This is the moving handle of a surgical grasper. Datum: its pivot axis; jaws are ahead, fingers below.

- Pivot: a 3.97 mm screw shoulder, standing 2.1 mm above the fixed handle's lug. The lug's face is 0.5 mm above the instrument's mid-plane and reaches 4 mm round the pivot.
- Rod: runs in the mid-plane, 14 mm above the pivot, and ends in a 2.97 mm ball 4 mm behind it. Ahead of the ball are a 1.5 mm neck and two flats, 1.6 mm apart, which the lever must keep from turning.
- Thumb: ring centre 42 mm behind and 42 mm below, clearing at least 25 x 20 mm.
- Stop: a face on the fixed handle, 6 to 8.5 mm above the pivot, leaning 7 degrees forward. It meets a lever face 1 mm behind the pivot.
- Spring: a 1.8 mm wire hook pulls forward on the arm, about 41 mm from the pivot.

The ball pulls with up to 350 N. The lever lifts off for washing. 3,000 a year.

Curved arm, ring and thick head in one piece make this a drop forging in 420 stainless, hardened. It parts on the mid-plane with 5 degrees of draft. The arm thins from 5 mm toward the ring, which opens 28 x 23 mm.

The underside is milled away over the lug, which leaves an eye 2.0 mm thick. The screw's shoulder is 0.1 mm higher, so tightening can't clamp the lever. The 4.0 mm bore is ground after hardening.

A 3.0 mm pocket is drilled into the head from above, so the lever simply hooks up onto the ball. A 1.7 mm slot in the front wall clears the neck and holds the flats. At the head's root, 350 N acts about 9 mm up on a section of roughly 6 x 5 mm, which gives some 105 MPa.

The head's front face is milled 1 mm behind the pivot and is also the opening stop. A hollow of 3.5 mm radius in the back of the arm keeps the spring's hook in place.

The model, in CadQuery:

```python
"""Thumb lever."""

from math import asin, atan2, cos, hypot, radians, sin, tan
import cadquery as cq

CRANK = 14  # from the handle pivot to the shaft's axis
CLEAR = 0.2
BALL_D = 3
BALL_NECK = 1.5
THICK, DRAFT, EDGE_R = 5, 5, 0.8
THIN, THIN_FROM, THIN_TO, THIN_BLEND = 2.8, -10, -100, 500
RING_L, RING_W, RING_END_R, RIM = 28, 23, 10, 2.1
THUMB_RING = (42, -42, 27)
HEAD_FROM = 1
HEAD_TO = 7
HEAD_TOP = 17.5
CUT_R = 1
LUG_R, LUG_T, LAP_R, STOP_FROM = 4, 3, 4.7, 4.8  # lap joint
LEVER_HEAD = [(HEAD_TO + 50, 10.5, -50), (HEAD_TO - 1.5, HEAD_TOP - 1.5, 1.5), (1.5, HEAD_TOP - 1.5, 1.5)]
LEVER_EYE = [(-1.5, 5.5, -1.5), (0, 0, LUG_R), (0.5, -7, -3)]
LEVER_BELLY, CROOK = (73, -6.5, 60), (26.5, -30.5, -3.5)
LEVER_LAP = [(0, 0, LAP_R), (-6, 11.5, 1), (-6, -14.5, 1)]
PIVOT_HOLE = 4
POCKET_X, POCKET_FLOOR, ROD_SLOT = (HEAD_FROM + HEAD_TO) / 2, CRANK - BALL_D / 2, BALL_NECK + CLEAR
LAP_Z = LUG_T - THICK / 2
DRILL_POINT = 0.3  # length of a drill's point, in diameters


def outline(arcs, z=0):
    """The wire at height z along a chain of arcs, taken anticlockwise and joined by tangents."""
    runs = []
    for (x0, y0, r0), (x1, y1, r1) in zip(arcs, arcs[1:] + arcs[:1]):
        way = atan2(y1 - y0, x1 - x0) - asin(round((r1 - r0) / hypot(x1 - x0, y1 - y0), 12))
        out = cq.Vector(sin(way), -cos(way), 0)
        runs.append((cq.Vector(x0, y0, z) + out * r0, cq.Vector(x1, y1, z) + out * r1, cq.Vector(cos(way), sin(way), 0)))
    edges = []
    for (start, end, way), following in zip(runs, runs[1:] + runs[:1]):
        if start != end:
            edges.append(cq.Edge.makeLine(start, end))
        edges.append(cq.Edge.makeTangentArc(end, way, following[0]))
    return cq.Wire.assembleEdges(edges)


def oval(x, y, tilt, rim=0):
    """The top, left, bottom and right arc of a ring."""
    end, bulge = RING_L / 2 - RING_END_R, RING_W / 2 - RING_END_R
    side = (end**2 - bulge**2) / (2 * bulge)
    arcs = [(0, end, RING_END_R), (side, 0, side + RING_W / 2), (0, -end, RING_END_R), (-side, 0, side + RING_W / 2)]
    c, s = cos(radians(tilt)), sin(radians(tilt))
    return [(x + u * c - v * s, y + u * s + v * c, r + rim) for u, v, r in arcs]


def drafted(arcs, angle):
    """Half the thickness of an outline, narrowing upward by the angle."""
    inset = THICK / 2 * tan(radians(angle))
    top = [(x, y, r - inset) for x, y, r in arcs]
    return cq.Workplane(obj=cq.Solid.makeLoft([outline(arcs), outline(top, THICK / 2)], True))


def on_rim(edge):
    """Whether an edge lies between the top and the walls, not across the top where it bends."""
    centre = edge.Center()
    across = centre.y < 0 and abs(edge.startPoint().y - edge.endPoint().y) < 1e-3
    return centre.z > THIN / 2 and not across


def forging(arcs, ring):
    """A handle as forged: parted on its middle plane, drafted, thinner toward the ring, edges round."""
    slope = atan2((THICK - THIN) / 2, THIN_FROM - THIN_TO)
    bend = THIN_BLEND * tan(slope / 2)
    above = (
        cq.Workplane("YZ")
        .moveTo(0, THICK / 2)
        .lineTo(THIN_FROM + bend, THICK / 2)
        .tangentArcPoint((THIN_FROM - bend * cos(slope), THICK / 2 - bend * sin(slope)), relative=False)
        .lineTo(THIN_TO, THIN / 2)
        .lineTo(THIN_TO, THICK)
        .lineTo(0, THICK)
        .close()
        .extrude(-THIN_TO, both=True)
    )
    blank = drafted(arcs, DRAFT).cut(drafted(oval(*ring), -DRAFT)).cut(above)
    return blank.edges().filter(on_rim).fillet(EDGE_R).mirror("XY", union=True)


def lever_forging():
    top, left, bottom, right = oval(*THUMB_RING, RIM)
    return forging([*LEVER_HEAD, *LEVER_EYE, LEVER_BELLY, left, bottom, right, top, CROOK], THUMB_RING)


def stop_room(side):
    """What is milled away in front of (-1) or behind (1) the face of the lever's head, which is the opening stop."""
    face = [(HEAD_FROM + side * CUT_R, y, CUT_R) for y in (HEAD_TOP, STOP_FROM + CUT_R)]
    return outline([*face, (side * HEAD_TOP, STOP_FROM + CUT_R, CUT_R)][::side])


lap = cq.Workplane("XY").add(outline(LEVER_LAP, LAP_Z)).toPending().extrude(-THICK)
stop = cq.Workplane("XY").add(stop_room(-1)).toPending().extrude(THICK, both=True)
pivot = cq.Workplane("XY").circle(PIVOT_HOLE / 2).extrude(THICK, both=True)

# drilled pocket for the ball
pocket = (
    cq.Workplane("XY", origin=(POCKET_X, POCKET_FLOOR, 0))
    .polyline([(0, -DRILL_POINT * BALL_D), (BALL_D / 2, 0), (BALL_D / 2, CRANK), (0, CRANK)])
    .close()
    .revolve(360, (0, 0, 0), (0, 1, 0))
)

# slot for the rod
slot = cq.Workplane("XY", origin=(0, POCKET_FLOOR, 0)).box(
    2 * POCKET_X, CRANK, ROD_SLOT, centered=(True, False, True)
)

result = lever_forging().cut(lap).cut(stop).cut(pivot).cut(pocket).cut(slot)
```
